Third of four reductions in a small gear motor, and the last before the output gear.

- It spins on a fixed 2 mm steel pin at about 410 rpm, in grease.
- Heights are from the case's seam. Below, a 3.4 mm hub turning on the same pin ends at 3.25. Above, a fixed boss begins at 8.3.
- It is driven by a 16-tooth pinion at 11.5 mm centres, ratio 30:16: module 0.5, 20°, shift +0.3, tip 9.4 mm, from 0.6 to 5.0.
- It drives a 31-tooth wheel on that other axis, ratio 31:15: shift −0.3, tip 16.35 mm, from 5.4 to 8.0, floating 0.15 either way.
- The motor's pinion passes underneath, up to 2.9.
- At stall it carries 40 mN m for a few seconds.
- Yearly need: 1,000,000.

Between the hub below and the boss above there are 5.05 mm, and two meshes have to share them. The 30-tooth wheel takes 3.3 to 5.0, which keeps it 0.4 mm above the motor's pinion. The 15-tooth pinion takes the rest, up to 8.2.

The pinion is 3.2 mm long for a 2.6 mm mate, so the whole face stays in mesh while that mate floats. It carries the higher tooth load: 40 N mm / 3.75 mm = 10.7 N, or about 27 MPa at the root with a form factor of 0.3. Acetal takes that for a few seconds. The pinion's profile shift of +0.3 thickens its roots, and the wheel's −0.3 keeps the standard centres.

The gear is injection moulded in one piece. The bore has 0.08 mm of play on the pin. Three gate wells lie in the underside at radius 4.2 mm, outside the hub on which it may rest.

The model, in CadQuery:

```python
"""Second gear."""

from math import acos, cos, pi, radians, sin, tan
import cadquery as cq

POCKET_DRAFT = 10
RUN_PLAY = 0.08  # gears on steel
LEAD_IN = 0.3
MODULE, PRESSURE_ANGLE = 0.5, 20
BACKLASH, ROOT_ROUND = 0.1, 0.15
SECOND_WHEEL = (30, -0.3, 15.85, 13.3)
SECOND_PINION = (15, 0.3, 8.85, 6.35)
SECOND_WHEEL_Z, SECOND_TOP_Z = 3.3, 8.2
WHEEL_FACE = 1.7
GATES, GATE_D, GATE_PIP, WELL_D, WELL_DEPTH = 3, 0.6, 0.25, 1.4, 0.4
WEB_GATE_R = 4.2
PIN_D = 2


def slope(angle):
    return tan(radians(angle))


def polar(r, angle):
    return r * cos(angle), r * sin(angle)


def taper_pin(d, start, end, draft, flare=0):
    """A round boss or core pin on the Z axis: d across at start, thinner toward end. A flare at start blends a boss or leads into a hole."""
    way = 1 if end > start else -1
    root = [(d / 2 + flare, start), (d / 2, start + way * flare)] if flare else [(d / 2, start)]
    tip = (d / 2 - (abs(end - start) - flare) * slope(draft), end)
    return (
        cq.Workplane("XZ")
        .polyline([(0, start), *root, tip, (0, end)])
        .close()
        .revolve(360, (0, 0, 0), (0, 1, 0))
    )


def involute(angle):
    return tan(angle) - angle


def half_tooth(gear, r):
    """Half the angle that a tooth takes up at radius r; each gear of a pair gives half the backlash."""
    teeth, shift, *_ = gear
    base_r = MODULE * teeth / 2 * cos(radians(PRESSURE_ANGLE))
    thickness = MODULE * (pi / 2 + 2 * shift * slope(PRESSURE_ANGLE)) - BACKLASH / 2
    return thickness / (MODULE * teeth) + involute(radians(PRESSURE_ANGLE)) - involute(acos(min(base_r / r, 1)))


def gear_outline(gear, z):
    """Involute spur gear with round roots and a tooth on +X."""
    teeth, _, tip_d, root_d = gear
    root_r = root_d / 2
    foot_r = root_r + ROOT_ROUND
    flank_r = max(MODULE * teeth / 2 * cos(radians(PRESSURE_ANGLE)), foot_r)
    radii = [flank_r + (tip_d / 2 - flank_r) * (k / 4) ** 1.5 for k in range(5)]
    foot, pitch = half_tooth(gear, foot_r), 2 * pi / teeth
    outline = cq.Workplane("XY", origin=(0, 0, z)).moveTo(*polar(foot_r, -foot))
    for k in range(teeth):
        middle = k * pitch
        rising, falling = ([polar(r, middle + side * half_tooth(gear, r)) for r in radii] for side in (-1, 1))
        if flank_r > foot_r:
            outline = outline.lineTo(*rising[0])
        outline = (
            outline.spline(rising[1:], includeCurrent=True)
            .threePointArc(polar(tip_d / 2, middle), falling[-1])
            .spline(falling[-2::-1], includeCurrent=True)
        )
        if flank_r > foot_r:
            outline = outline.lineTo(*polar(foot_r, middle + foot))
        outline = outline.threePointArc(
            polar(root_r, middle + pitch / 2), polar(foot_r, middle + pitch - foot)
        )
    return outline.close()


def running_bore(d, foot, top):
    """A bore with a lead-in at the end that goes on first."""
    return taper_pin(d + RUN_PLAY, foot, top, 0, LEAD_IN)


def gate_places(r):
    return [polar(r, pi / 2 + 2 * pi * k / GATES) for k in range(GATES)]


def gate_wells(r, face_z, way):
    """The wells in a face that looks up (way = 1) or down (-1), each with the pip that its gate leaves."""
    floor_z = face_z - way * WELL_DEPTH
    well = taper_pin(WELL_D, face_z, floor_z, POCKET_DRAFT).cut(
        taper_pin(GATE_D, floor_z, floor_z + way * GATE_PIP, 0)
    )
    return cq.Workplane("XY").pushPoints(gate_places(r)).eachpoint(lambda place: well.val().moved(place))


def wheel_and_pinion(wheel, pinion, wheel_z, top_z):
    return (
        gear_outline(wheel, wheel_z)
        .extrude(WHEEL_FACE)
        .union(gear_outline(pinion, wheel_z + WHEEL_FACE).extrude(top_z - wheel_z - WHEEL_FACE))
    )


result = (
    wheel_and_pinion(SECOND_WHEEL, SECOND_PINION, SECOND_WHEEL_Z, SECOND_TOP_Z)
    .cut(running_bore(PIN_D, SECOND_WHEEL_Z, SECOND_TOP_Z))
    .cut(gate_wells(WEB_GATE_R, SECOND_WHEEL_Z, -1))
)
```
